- Third length of a survey drone's right outer wing, 270 mm along the span, between the middle length and the tip.
- Datum: inboard end; y outboard, x aft from the leading edge there.
- Aerofoil: chord 191 mm and 24 mm thick inboard; 149 mm and 19 mm outboard, where the leading edge is at x 35.
- A carbon spar, swept 3°, enters at x 73. It is 16 mm across to about y 78, then 13 mm. It takes the bending and must slide, since nylon and carbon expand differently.
- The middle length offers a spigot 46 x 11 mm, 8 mm long, with its middle at x 112. The tip has a socket 40.3 mm wide and 8.3 mm high, with its middle at x 119. Both are level with the spar.
- The aileron's hinge line lies at x 154, and its outer end at y 200. It swings ±20° with a nose radius of 8.5 mm. Hinge leaves 8 mm wide and 1.4 mm thick sit at y 65 and 186.
- A position light 8 mm across sits in the leading edge at y 201, with leads from behind the spar.
- Limit lift on this length: 37 N. 0 to 40 °C.
- 40 a year; no moulds.

This length passes its lift to the spar, holds the aileron's outer end and stays light. I use sintered PA12 with a 1.0 mm skin, because hinge seats, ribs and light socket then come with the shell and need no mould.

Two 1.2 mm ribs with windows and 2 mm end walls hold the section. Thin skin buckles before it breaks, so five stringers run under the upper skin, which is compressed, and three along the lower.

Collars at the ribs and ends guide the spar with 0.15 mm a side and no glue, so the shell can grow along it. The bore steps from 16.3 to 13.3 mm with the tube.

The aileron's cove leaves 0.5 mm round the nose and 2 mm at the end. The hinge slots have 1.5 mm of side play for printed length errors.

The light has an 8.3 mm socket in a solid block. Notches 8 mm wide and 4.4 mm high in the stringers let its wires pass over the spar. The outboard spigot is hollow, which also lets powder out.

The part in FreeCAD (millimetres):

```python
"""Right panel end. The brief's datum lies at x 790.6, y 740 here; z is up from the spar's axis."""

import math
import FreeCAD as App
import Part
from FreeCAD import Vector

WING_WALL = 1.0
RIB, END_RIB = 1.2, 2.0
BOND = 0.15
CAMBER, TRAILING_EDGE = 0.03, 0.8
SADDLE = 18  # where the outer wing starts
TIP_START = 1010
OUTER_WING = [(SADDLE, 696, 1001, 19, 19), (TIP_START, 826, 975, 9.5, 9.5)]
START, END = 740, TIP_START
OUTER_SPAR_X, OUTER_SPAR_SWEEP = 826, 3
PANEL_SPARS = {"Outer spar": (16, 800), "Tip spar": (13, 1035)}  # diameter, reach
SPAR_END_PLAY = 3
SPIGOT = 8
STRINGER, STRINGERS = 1.0, {1: ((0.15, 0.28, 0.41, 0.54, 0.67), 0.45), -1: ((0.25, 0.41, 0.57), 0.32)}
PANEL_SPIGOTS = {START: (880, 926, 11), END: (890, 930, 8)}
PANEL_RIBS = (805, 870)
WINDOW_END = 926
LIGHT_S, LIGHT_D = 941, 8
HINGE_LEAVES = (-19, 11)
HINGE_WIDTH = 8
HINGE_LEAF = 1.4
HINGE_GAP = 0.5
AILERON = dict(span=(-240, 245), nose=8.5, end=2, hinges=(110, 231))
AILERON_HORN, AILERON_TILT = (945, 695, -1.2), 2
LEAD_IN = 0.4


def row_at(rows, t):
    """The row at t, on the straight lines between the two rows."""
    a, b = rows
    f = (t - a[0]) / (b[0] - a[0])
    return [u + (v - u) * f for u, v in zip(a, b)]


def spread(start, end, count):
    return [start + (end - start) * k / (count - 1) for k in range(count)]


def foil_point(u, lead, trail, over, under, camber):
    """u runs from -1 at the trailing edge, under the section and round its nose, to 1."""
    chord, f = trail - lead, u * u
    mean = 4 * camber * chord * (f * (1 - f) - 0.21)
    return Vector(lead + chord * f, 0, mean + 2.6 * (over if u > 0 else under) * u * (1 - f) + TRAILING_EDGE / 2 * u * f)


def foil(lead, trail, over, under, camber=0.0, wall=0.0):
    """An aerofoil in the XZ plane; with a wall, the outline inside that wall."""
    shape, end = (lead, trail, over, under, camber), 1.0
    while wall and (foil_point(end, *shape) - foil_point(-end, *shape)).z < 2 * wall + TRAILING_EDGE:
        end -= 0.001
    points = []
    for u in spread(-end, end, 21):
        along = foil_point(u + 0.001, *shape) - foil_point(u - 0.001, *shape)
        along.normalize()
        points.append(foil_point(u, *shape) + Vector(along.z, 0, -along.x) * wall)
    curve = Part.BSplineCurve()
    curve.interpolate(Points=points, Parameters=[float(k) for k in range(21)])
    return Part.Wire([curve.toShape(), Part.LineSegment(points[-1], points[0]).toShape()])


def wing_body(rows, start, end, wall=0.0):
    """The wing between two stations; with a wall, the room inside it."""
    stations = [row_at(rows, s) for s in (start, end)]
    return Part.makeLoft([foil(*shape, CAMBER, wall).translated(Vector(0, s, 0)) for s, *shape in stations], True, True)


def block(xs, ys, zs):
    return Part.makeBox(*(abs(b - a) for a, b in (xs, ys, zs)), Vector(min(xs), min(ys), min(zs)))


def barrel(d, start, end):
    return Part.makeCylinder(d / 2, end - start, Vector(0, 0, start))


def placed(shapes, placement):
    return [shape.transformed(placement.toMatrix()) for shape in shapes]


def slot(start, end, height, middle=0.0, grow=0.0, y=0.0):
    """A face with round ends, upright at y."""
    r = height / 2 + grow
    left, right = start - grow, end + grow
    top, bottom = middle + r, middle - r
    a, b = Vector(left + r, y, top), Vector(right - r, y, top)
    c, d = Vector(right - r, y, bottom), Vector(left + r, y, bottom)
    return Part.Face(Part.Wire([
        Part.LineSegment(a, b).toShape(),
        Part.Arc(b, Vector(right, y, middle), c).toShape(),
        Part.LineSegment(c, d).toShape(),
        Part.Arc(d, Vector(left, y, middle), a).toShape(),
    ]))


def hinge_zone(surface, grow, longer):
    """The room of a control surface in its bay's frame: round about the hinge, open to the rear."""
    radius = surface["nose"] + grow
    first, last = surface["span"]
    return slot(-radius, 90, 2 * radius, y=first - longer).extrude(Vector(0, last - first + 2 * longer, 0))


def hinge_ribs(surface, wall):
    """The cove's wall, and a block for each hinge's fixed leaf."""
    return [hinge_zone(surface, HINGE_GAP + wall, surface["end"] + END_RIB)] + [
        block((HINGE_LEAVES[0] - 1.4, 0), (y - HINGE_WIDTH + 1, y + HINGE_WIDTH - 1), (-14, 14))
        for y in surface["hinges"]]


def leaf_slot(y, end, play=BOND):
    half, high = HINGE_WIDTH / 2 + play, HINGE_LEAF / 2 + BOND
    return block((0, end + math.copysign(2 * BOND, end)), (y - half, y + half), (-high, high))


def hinge_cuts(surface):
    return [hinge_zone(surface, HINGE_GAP, surface["end"])] + [
        leaf_slot(y, HINGE_LEAVES[0], surface["end"] - HINGE_GAP) for y in surface["hinges"]]


def rib_window(rows, s, start, end):
    """A lightening hole between two x that leaves a cap above and below."""
    _, lead, trail, over, under = row_at(rows, s)
    places = [math.sqrt((x - lead) / (trail - lead)) for x in (start + 4, end - 4)]
    top = min(foil_point(u, lead, trail, over, under, CAMBER).z for u in places)
    bottom = max(foil_point(-u, lead, trail, over, under, CAMBER).z for u in places)
    window = slot(start, end, min(top - bottom - 7, end - start - 2), (top + bottom) / 2, y=s - 1)
    return window.extrude(Vector(0, 2, 0))


def stringers(rows, start, end):
    """Blades along both skins, which keep them from buckling up to 6.5 g, or 4.5 g if the print is wavy"""
    blades = []
    for side, (shares, depth) in STRINGERS.items():
        for share in shares:
            outlines = []
            for row in (row_at(rows, start), row_at(rows, end)):
                p = foil_point(side * math.sqrt(share), *row[1:], CAMBER) + Vector(0, row[0], 0)
                x, z = STRINGER / 2, depth * row[3]
                corners = [p + Vector(i * x, 0, k * z) for i, k in ((-1, -1), (1, -1), (1, 1), (-1, 1), (-1, -1))]
                outlines.append(Part.makePolygon(corners))
            blades.append(Part.makeLoft(outlines, True, True))
    return blades


def outer_spar_x(s):
    return OUTER_SPAR_X + (s - SADDLE) * math.tan(math.radians(OUTER_SPAR_SWEEP))


AILERON_BAY = App.Placement(Vector(*AILERON_HORN), App.Rotation(Vector(0, 1, 0), -AILERON_TILT))
OUTER_SPAR_AXIS = App.Placement(
    Vector(OUTER_SPAR_X, SADDLE + 1, 0),
    App.Rotation(Vector(0, 0, 1), -OUTER_SPAR_SWEEP) * App.Rotation(Vector(1, 0, 0), -90))
LIGHT = App.Placement(
    foil_point(0, *row_at(OUTER_WING, LIGHT_S)[1:], CAMBER) + Vector(2, LIGHT_S, 1),
    App.Rotation(Vector(0, 1, 0), -90))
lean = Vector(math.sin(math.radians(OUTER_SPAR_SWEEP)), math.cos(math.radians(OUTER_SPAR_SWEEP)), 0)

# Ribs with collars on the spar, and stringers
all_ribs = []
for s in PANEL_RIBS:
    rib = block((500, 1100), (s - RIB / 2, s + RIB / 2), (-60, 60))
    for span in ((row_at(OUTER_WING, s)[1] + 14, outer_spar_x(s) - 15), (outer_spar_x(s) + 15, WINDOW_END)):
        rib = rib.cut(rib_window(OUTER_WING, s, *span))
    all_ribs.append(rib)
all_ribs += placed(hinge_ribs(AILERON, WING_WALL), AILERON_BAY)
all_ribs += placed([block((-20, 20), (-7, 7), (-15, 10))], LIGHT)
all_ribs += stringers(OUTER_WING, START, END)
for s in (START + 3, *PANEL_RIBS, END - 3):
    half = 2.5 + max(d for d, reach in PANEL_SPARS.values() if s < SADDLE + reach) / 2
    all_ribs.append(block((outer_spar_x(s) - half, outer_spar_x(s) + half), (s - 4, s + 4), (-30, 30)))
all_ribs.append(slot(*PANEL_SPIGOTS[START], grow=END_RIB, y=START).extrude(Vector(0, SPIGOT, 0)))
ribs = all_ribs[0].multiFuse(all_ribs[1:]).removeSplitter()

# A hollow spigot that laps into the next length
spigot = slot(*PANEL_SPIGOTS[END], y=END).extrude(lean * SPIGOT)
tip_edges = [e for e in spigot.Edges if e.CenterOfMass.y > END + 0.9 * SPIGOT]
spigot = spigot.makeChamfer(LEAD_IN, tip_edges)

all_cuts = placed(hinge_cuts(AILERON), AILERON_BAY)
all_cuts += placed([barrel(LIGHT_D + 2 * BOND, -12, 10), barrel(5, -20, 0)], LIGHT)
# the light's leads cross the spar
leads = slot(-4, 4, 4.4).rotated(Vector(0, 0, 0), Vector(0, 0, 1), 90)
leads = leads.translated(Vector(outer_spar_x(LIGHT_S) - 20, LIGHT_S, 6.5))
all_cuts.append(leads.extrude(Vector(35, 0, 0)))
all_cuts += placed([barrel(d + 2 * BOND, -3, reach + SPAR_END_PLAY) for d, reach in PANEL_SPARS.values()], OUTER_SPAR_AXIS)
for s, grow in ((START, BOND), (END, -1.6)):
    outline = slot(*PANEL_SPIGOTS[s], grow=grow, y=s).translated(lean * -(SPIGOT + 1))
    all_cuts.append(outline.extrude(lean * (2 * (SPIGOT + 1))))
cuts = all_cuts[0].multiFuse(all_cuts[1:]).removeSplitter()

# A printed shell: its skin, hollowed except for the ribs, with the spigot added and then the cuts made
hollow = wing_body(OUTER_WING, START + END_RIB, END - END_RIB, WING_WALL).cut(ribs)
piece = wing_body(OUTER_WING, START, END).cut(hollow)
piece = piece.fuse(spigot).removeSplitter()
result = piece.cut(cuts).removeSplitter()
Part.show(result)
```
